- Closes a toy gearbox and carries the outer ends of its shafts.
- Datum: the wheel axle's axis (x to the rear, y up); z outward from the case's rim, in mm.
- Case rim: outline (±17.1, -10), (±17.1, 10.9), (±5.2, 20.3). With draft, the wall's outside lies 0.13 within this outline and its inside 1.2, so it is 1.07 thick at the rim. Screw bosses with pilots for 2.3 screws at (±13.6, -6.5).
- Fixed 2.0 pins: at (1.5, 10.6), ending at z 0.3; at (-7.5, 6.0), ending at z 1.4. Their gears end at z -3.6 and -0.3, the axle's own gear at -0.2.
- Axle: 2.0, turns at 400 rpm. The wheel's hub starts at z 4.0.
- Below y -7, from x -10 to 10, a chassis rail stands at z 1.5.
- Load: 100 N on the wheel puts about 165 N on this bearing.
- Greased once; hair must stay out.
- 200,000 a year.

The axle can run straight in the cover if the material slides well, so I mould it in acetal and need no bushes. The plate is 1.4 mm thick, which just passes the chassis rail.

A plate alone would be a short bearing. A 5 mm boss outside brings the 2.15 mm hole to 3.8 mm long and ends 0.2 mm short of the wheel's hub, which sets the play. Under 165 N the pressure is 165 / (2 x 3.8) = 22 MPa, fair for acetal at an occasional press.

The pins sit in blind 2.05 mm holes, so they can't wander out and no hair gets in. For the first, a boss reaches in to 0.15 mm from its gear. The second ends level with the plate's outside, so a small boss covers it.

Both screws are low. Three short lips inside the rim, one at the top and one on each side, locate the rest.

The part in build123d (millimetres):

```python
"""Gearbox cover. Here z counts from the middle of the kart: the case's rim, z 0 in the brief, lies at 26.2."""

import math
from functools import cache
from itertools import combinations
from build123d import *

DRAFT = 1.0
CLEAR_D = 2.7
REAR_HUB_X = 30.2
AXLE_D = 2.0
AXLE_HOLE_D = 2.15
END_PLAY = 0.2
MODULE = 0.5
PINION_TEETH = 10
WHEEL_TEETH = 30
OUTPUT_TEETH = 28
MESH_GAP = 0.1
MOTOR_AT = (8.2, 3)
CASE_OUTLINE = [(-17.1, -10), (17.1, -10), (17.1, 10.9), (5.2, 20.3), (-5.2, 20.3), (-17.1, 10.9)]
CASE_RIM = 26.2
CASE_WALL = 1.3
COVER_T = 1.4
COVER_SCREWS = [(-13.6, -6.5), (13.6, -6.5)]
GEAR_X = (15.6, 18.9)
GEAR_L = 7
PIN_X = (14.5, 15.6)
PIN_L = 12
FIRST_SHAFT_ANGLE = 131.5


def slope(degrees):
    return math.tan(math.radians(degrees))


def post(x, y, d, z0, z1, draft=DRAFT):
    """A round boss, peg or hole, d across at z0, that narrows toward z1."""
    base, high = Plane((x, y, z0), x_dir=(1, 0, 0), z_dir=(0, 0, z1 - z0)), abs(z1 - z0)
    return Solid.make_cone(d / 2, d / 2 - high * slope(draft), high, base) if draft else Solid.make_cylinder(d / 2, high, base)


def convex(faces):
    """The solid that lies behind all of these faces, each an outward normal and a point."""
    planes = [(Vector(n).normalized(), Vector(n).normalized().dot(Vector(p))) for n, p in faces]
    corners = []
    for (a, i), (b, j), (c, k) in combinations(planes, 3):
        if abs(det := a.dot(b.cross(c))) > 1e-7:
            p = (b.cross(c) * i + c.cross(a) * j + a.cross(b) * k) / det
            if all(n.dot(p) < d + 1e-7 for n, d in planes) and all((p - q).length > 1e-5 for q in corners):
                corners.append(p)
    sides = []
    for n, d in planes:
        if len(ring := [p for p in corners if abs(n.dot(p) - d) < 1e-6]) > 2:
            middle = sum(ring, Vector()) / len(ring)
            u = (ring[0] - middle).normalized()
            sides.append(Face(Wire.make_polygon(sorted(ring, key=lambda p: math.atan2((p - middle).dot(n.cross(u)), (p - middle).dot(u))))))
    return Solid(Shell(sides))


def inset(faces, wall):
    return [(n, Vector(p) - Vector(n).normalized() * wall) for n, p in faces]


def prism(outline, z0, z1, draft=DRAFT, less=0):
    """A convex outline (anticlockwise) at z0, less an offset, that narrows toward z1."""
    way = 1 if z1 > z0 else -1
    sides = [((b[1] - a[1], a[0] - b[0], way * slope(draft) * math.dist(a, b)), (*a, z0)) for a, b in zip(outline, outline[1:] + outline[:1])]
    return convex([*inset(sides, less), ((0, 0, -way), (0, 0, z0)), ((0, 0, way), (0, 0, z1))])


def pad(x0, x1, y0, y1, z0, z1, draft=DRAFT):
    """A rib, pad or pocket, of these sizes at z0, that narrows toward z1."""
    (x0, x1), (y0, y1) = sorted((x0, x1)), sorted((y0, y1))
    return prism([(x0, y0), (x1, y0), (x1, y1), (x0, y1)], z0, z1, draft)


def plate(x, y, wide, long, z0, z1, draft=DRAFT):
    return pad(x - wide / 2, x + wide / 2, y - long / 2, y + long / 2, z0, z1, draft)


def centres(teeth):
    return MODULE * (PINION_TEETH + teeth) / 2 + MESH_GAP


def shaft_places():
    """Motor, first and second gear shaft, and axle."""
    first = Vector(*MOTOR_AT) + Vector(centres(WHEEL_TEETH), 0).rotate(Axis.Z, FIRST_SHAFT_ANGLE)
    a, b, c = first.length, centres(OUTPUT_TEETH), centres(WHEEL_TEETH)
    second = (first.normalized() * b).rotate(Axis.Z, math.degrees(math.acos((a * a + b * b - c * c) / (2 * a * b))))
    return [MOTOR_AT, (first.X, first.Y), (second.X, second.Y), (0, 0)]


@cache
def make_gearbox_cover():
    _, first, second, axle = shaft_places()
    outside = CASE_RIM + COVER_T
    with BuildPart() as cover:
        add(prism(CASE_OUTLINE, CASE_RIM, outside, 0, 0.13))
        # Three short lips that enter the chamber, at the top and on both sides
        for x, y, wide, long in ((0, CASE_OUTLINE[3][1] - CASE_WALL - 0.5, 8, 1), *[(s * (CASE_OUTLINE[1][0] - CASE_WALL - 0.5), 0, 1, 5) for s in (-1, 1)]):
            add(plate(x, y, wide, long, CASE_RIM, CASE_RIM - 1.2, 0))
        add([post(*first, 4.4, CASE_RIM, GEAR_X[0] + GEAR_L + 0.15), post(*second, 3.9, CASE_RIM, GEAR_X[1] + GEAR_L + 0.15, 0)])
        add([post(*second, 4.4, outside, outside + 1.1), post(*axle, 5, outside, REAR_HUB_X - END_PLAY)])
        add([post(*at, AXLE_D + 0.05, GEAR_X[1], x + PIN_L + 0.15, 0) for at, x in zip((first, second), PIN_X)], mode=Mode.SUBTRACT)
        add([post(*axle, AXLE_HOLE_D, CASE_RIM, REAR_HUB_X, 0), *[post(*at, CLEAR_D, CASE_RIM, outside, 0) for at in COVER_SCREWS]], mode=Mode.SUBTRACT)
    return cover.part


result = make_gearbox_cover()
```
